This is the front body of an LC plug that lives inside a fibre cassette and comes out only for cleaning. Datum: optical plane, plug mated.

- Port to IEC 61754-20: 4.69 square, mouth at 14.6. Latch slot 2.6 wide, its roof 5.05 up and open beyond 11.6. Ears run in a channel 4.5 wide under a roof 4.1 up, then rise behind shoulders at 9.9.
- A stub, 2.95 across, stands inside the port and ends at 4.2.
- Ferrule 1.249, with a hexagonal collar 2.45 across flats from 5.9 to 7.9. It must not turn, and must stop 0.5 further forward when unplugged.
- Spring 2.8 outside, behind the collar, 5 N.
- Rear body: shank 2.8, flange face at 17. Two side barbs, 1.4 wide, have crests 3.6 across and rear faces at 15.7; they don't yield.

Humidity to 85%, V-0 plastic. We need 600,000 a year.

The catch distance has to stay put in damp air, so I use PBT-GF30 V0, parted down the middle so that the mould halves form the latch. The frame is 4.47 square, with a nose bore of 3.1 over the stub.

A hexagonal seat, 2.55 across flats, starts at 5.4. It stops the collar after 0.5 mm and keys it. Behind it a 3 mm barrel takes the spring.

The barbs are stiff, so the housing gives way. Slits 2 mm wide, above and below, run back from 7.3 and let the sides spread by 0.3: 1.5 x 1.24 x 0.3 / 7.4² = 1% strain. Their ends are round, and the port keeps the sides from spreading once plugged in.

The latch is 0.7 thick and 0.85 at its root, with ears 4.3 wide that end at 9.9. Passing the roof bends it 0.53 mm, about 1.4% strain. That is high for this resin, and acceptable for a plug that is seldom drawn.

The part in OpenSCAD (millimetres):

```openscad
// LC housing.

$fn = 96;

// clearance a side in a guide, overtravel of a snap or clearance of a loose fit, lead-in
PLAY = 0.1;
GAP = 0.2;
LEAD = 0.2;
LC_FRAME = 4.47;
LC_CORNER = 0.4;
LC_NOSE = 3.1;
LC_CATCH = 9.9;
LC_FRONT = 1.3;
LC_EARS = 4.3;
LC_FLOAT = 0.5;
STUB_L = 4.2;
BORE_D = 1.4;
LC_END = 17;
LATCH_W = 2.3;
LATCH_T = 0.7;
LATCH_ROOT = 3;
LATCH_GAP = 0.35;
LATCH_ROOT_T = 0.85;
LATCH_RISE = 11;
EAR_L = 2.3;
COLLAR_AF = 2.45;
COLLAR_Z = 5.9;
BARREL_D = 3;
BARREL_Z = 7.3;
SNAP_L = 1.5;
SNAP_W = 1.4;
LC_SNAP_Z = 15.7;
RELIEF_W = 2;
eps = 0.01;

function lean(length, angle) = length * tan(angle);

// The underside of the LC latch.
function latch_y(z) = LC_FRAME / 2 + LATCH_GAP + lean(z - LATCH_ROOT, LATCH_RISE);

function point(z, above = 0) = [latch_y(z) + above * LATCH_T, z];

// A profile in y and z, extruded to a width centred on x.
module side_profile(width, points) {
    rotate([90, 0, 90])
        linear_extrude(width, center = true)
            polygon(points);
}

// An LC plug's square frame, IEC 61754-20, with its nose bore and the root of its latch.
module lc_frame() {
    top = LC_FRAME / 2;
    root = latch_y(LATCH_ROOT) + LATCH_ROOT_T;
    corner = top - LC_CORNER;

    difference() {
        union() {
            hull()
                for (x = [-corner, corner], y = [-corner, corner])
                    translate([x, y, LC_FRONT]) {
                        cylinder(h = LEAD, r1 = LC_CORNER - LEAD, r2 = LC_CORNER);
                        translate([0, 0, LEAD])
                            cylinder(h = LC_END - GAP - LC_FRONT - LEAD, r = LC_CORNER);
                    }
            side_profile(LATCH_W, [
                [top - eps, LC_FRONT + LEAD],
                [top, LC_FRONT + LEAD],
                [root, LATCH_ROOT - LATCH_T],
                [root, LATCH_ROOT],
                [top - eps, LATCH_ROOT]
            ]);
        }
        cylinder(h = STUB_L + LC_FLOAT, d = LC_NOSE);
    }
}

// The arm of an LC latch, thicker toward its root, with its finger pad and two ears.
module lc_latch() {
    root = latch_y(LATCH_ROOT);

    side_profile(LATCH_W, [
        point(LATCH_ROOT),
        [root, LATCH_ROOT - eps],
        [root + LATCH_ROOT_T, LATCH_ROOT - eps],
        [root + LATCH_ROOT_T, LATCH_ROOT],
        point(LC_CATCH, 1),
        point(LC_END - EAR_L, 1),
        point(LC_END - LATCH_T, 2),
        point(LC_END, 2),
        point(LC_END)
    ]);
    // ears
    side_profile(LC_EARS, [
        point(LC_CATCH - EAR_L),
        point(LC_CATCH - EAR_L, 1),
        point(LC_CATCH, 1),
        point(LC_CATCH)
    ]);
}

// The hexagonal seat that stops and keys the ferrule's collar, the barrel, and windows for the rear body's barbs
module cavity() {
    window_h = SNAP_L + 2 * GAP;

    cylinder(h = LC_END, d = BORE_D);
    translate([0, 0, COLLAR_Z - LC_FLOAT])
        cylinder(h = LC_END, d = (COLLAR_AF + PLAY) / cos(30), $fn = 6);
    translate([0, 0, BARREL_Z])
        cylinder(h = LC_END, d = BARREL_D);
    translate([0, 0, LC_SNAP_Z - window_h / 2])
        cube([LC_FRAME + 2 * eps, SNAP_W + GAP, window_h], center = true);
}

// Round-ended slits that let the sides spread over the barbs; once plugged in, the port holds them shut
module slits() {
    rotate([90, 0, 0])
        linear_extrude(LC_FRAME + 2 * eps, center = true)
            hull()
                for (z = [RELIEF_W / 2, LC_END - RELIEF_W / 2])
                    translate([0, BARREL_Z + z])
                        circle(d = RELIEF_W);
}

module housing() {
    difference() {
        union() {
            lc_frame();
            lc_latch();
        }
        cavity();
        slits();
    }
}

housing();
```
